One of two parallel side plates that carry a track's wheels on a swinging arm. From the pivot, in mm along and across the arm: the pivot tube has an 84 nose, with eight M10 screws and two 10 mm dowels on a 112 circle, the first dowel at 73.5° with the second opposite, and the screws 22.5° from them, then every 45°. Wheel sleeves of 64 sit at (298, −147) and (122, −206). The idler's 64 sleeve slides from 512 to 552 on the centre line, with M10 clamp screws 25 behind it and 50 to each side. M10 screws for spacers, stiffener and tensioner are at (105, ±22), (220, ±22), (335, ±22), (200, −138) and (335, 106), and an M8 lock screw at (335, 0). A spanner must reach through at (277, 0). Track horns pass 58 from the wheel centres and at 124 above the centre line. Side moments reach 1,170 Nm, shared with the stiffener. Left and right arms together need 120 a year, in mud.

Every interface is a hole or slot through a flat plate, so I laser cut the outline from 10 mm 6061-T6, then bore the round fits and mill the idler's slot to size. With no countersinks or steps, one plate serves left and right arms turned over.

The outline follows the loads and stays inside the horns. Round each wheel sleeve it has a 46 mm radius, which gives 14 mm of metal outside the bore and 12 mm of air to the horns. The ear at (335, 106) has only a 13 mm radius, because the horns pass 5 mm above it.

The idler's slot is 64.2 mm wide, so the sleeve slides with 0.2 mm of play and its ends limit the travel to 40 mm. Two 11 mm slots beside it let the clamp screws follow. A 54 mm round window admits the spanner. The dowel holes are finished together with the mating parts, so that both pins share the load.

CAD program (OpenSCAD, mm):

```openscad
// Inner frame.

$fn = 180;

SWING_DOWN = -57;
SWING_UP = 90;
STOP_PHASE = 90 - (SWING_UP + SWING_DOWN) / 2;
TUBE_CIRCLE = 112;
IDLER = [532, 0];
ROAD_WHEELS = [[298, -147], [122, -206]];
ROLLER = [335, 106.2];
PLATE_T = 10;
// the track goes taut 10 out from where it sags, and is slipped on 20 in
SLEEVE_D = 64;
TENSION_IN = 20;
TENSION_OUT = 20;
CLAMP_SCREWS = [[-25, 50], [-25, -50]];  // from the idler
RAIL_U = 220;
RAIL_PITCH = 115;
RAIL_V = 22;
SPACERS = [[RAIL_U, RAIL_V], [200, -138], ROLLER];
BLOCK_U = RAIL_U + RAIL_PITCH;
CLEARANCE_8 = 9;
CLEARANCE_10 = 11;

function polar(r, angle, centre = [0, 0]) =
    [centre.x + r * cos(angle), centre.y + r * sin(angle)];

function bolt_circle(d, count, first = 0) =
    [for (k = [0 : count - 1]) polar(d / 2, first + k * 360 / count)];

// An angle brought into 0 to 360.
function turn(angle) = angle - 360 * floor(angle / 360);

// The angle on circle a [x, y, r] at which a band that runs anticlockwise leaves it for circle b.
function leaving(a, b) =
    atan2(b.y - a.y, b.x - a.x) - acos((a[2] - b[2]) / norm([b.x - a.x, b.y - a.y]));

// The band's contact with circle c, on its way from one circle to another.
function contact(before, c, after) =
    let (
        on = leaving(before, c),
        off = leaving(c, after),
        sweep = c[2] > 0 ? turn(off - on) : -turn(on - off),
        steps = max(1, ceil(abs(sweep) * $fn / 360))
    )
    [for (i = [0 : steps]) polar(c[2], on + sweep * i / steps, c)];

// A shape bounded by a band round circles [x, y, r]; a negative r is a hollow.
module wrapped(circles) {
    n = len(circles);
    polygon([
        for (k = [0 : n - 1])
            each contact(circles[(k + n - 1) % n], circles[k], circles[(k + 1) % n])
    ]);
}

// A polygon with its corners rounded.
module outline(corners, radius) {
    offset(r = radius) offset(delta = -radius) polygon(corners);
}

module slot(length, d) {
    hull()
        for (x = [-length / 2, length / 2])
            translate([x, 0]) circle(d = d);
}

module holes(d, places) {
    for (p = places)
        translate(p) circle(d = d);
}

// angles from the arm's length
TUBE_SCREWS = bolt_circle(TUBE_CIRCLE, 8, STOP_PHASE + 22.5);
DOWELS = bolt_circle(TUBE_CIRCLE, 2, STOP_PHASE);
BLOCK_SCREWS = [[BLOCK_U, RAIL_V], [BLOCK_U, -RAIL_V]];
ROOT_SCREWS = [[RAIL_U - RAIL_PITCH, RAIL_V], [RAIL_U - RAIL_PITCH, -RAIL_V], [RAIL_U, -RAIL_V]];
SLOT_U = IDLER.x + (TENSION_OUT - TENSION_IN) / 2;

module frame_plate() {
    u = CLAMP_SCREWS[0].x;
    v = CLAMP_SCREWS[0].y;
    back = IDLER.x + u - TENSION_IN;
    fore = IDLER.x + u + TENSION_OUT;
    tip = [
        [back, -v, 18], [fore, -v, 18],
        [IDLER.x + TENSION_OUT, 0, 50],
        [fore, v, 18], [back, v, 18]
    ];
    difference() {
        wrapped([
            [0, 0, 74], [-41, -94, 18], [50, -150, -20],
            [each ROAD_WHEELS[1], 46], [each ROAD_WHEELS[0], 46],
            [395, -90, -40], each tip, [400, 80, -30],
            [each ROLLER, 13], [235, 100, -40]
        ]);
        translate([SLOT_U, 0]) {
            slot(TENSION_IN + TENSION_OUT, SLEEVE_D + 0.2);
            for (p = CLAMP_SCREWS)
                translate(p) slot(TENSION_IN + TENSION_OUT, CLEARANCE_10);
        }
        holes(SLEEVE_D, ROAD_WHEELS);
        holes(CLEARANCE_10, concat(SPACERS, BLOCK_SCREWS));
        outline([[128, -102], [166, -142], [236, -84]], 8);
        outline([[285, 58], [352, 58], [330, 82]], 6);
    }
}

module web_windows() {
    translate([RAIL_U + RAIL_PITCH / 2, 0]) circle(27);
    translate([RAIL_U - RAIL_PITCH / 2, 0])
        offset(r = 8) square([64 - 2 * 8, 50 - 2 * 8], center = true);
}

linear_extrude(height = PLATE_T, center = true)
    difference() {
        frame_plate();
        web_windows();
        holes(84, [[0, 0]]);
        holes(CLEARANCE_10, concat(TUBE_SCREWS, ROOT_SCREWS));
        holes(10, DOWELS);
        holes(CLEARANCE_8, [[BLOCK_U, 0]]);  // for the tensioner's lock screw
    }
```
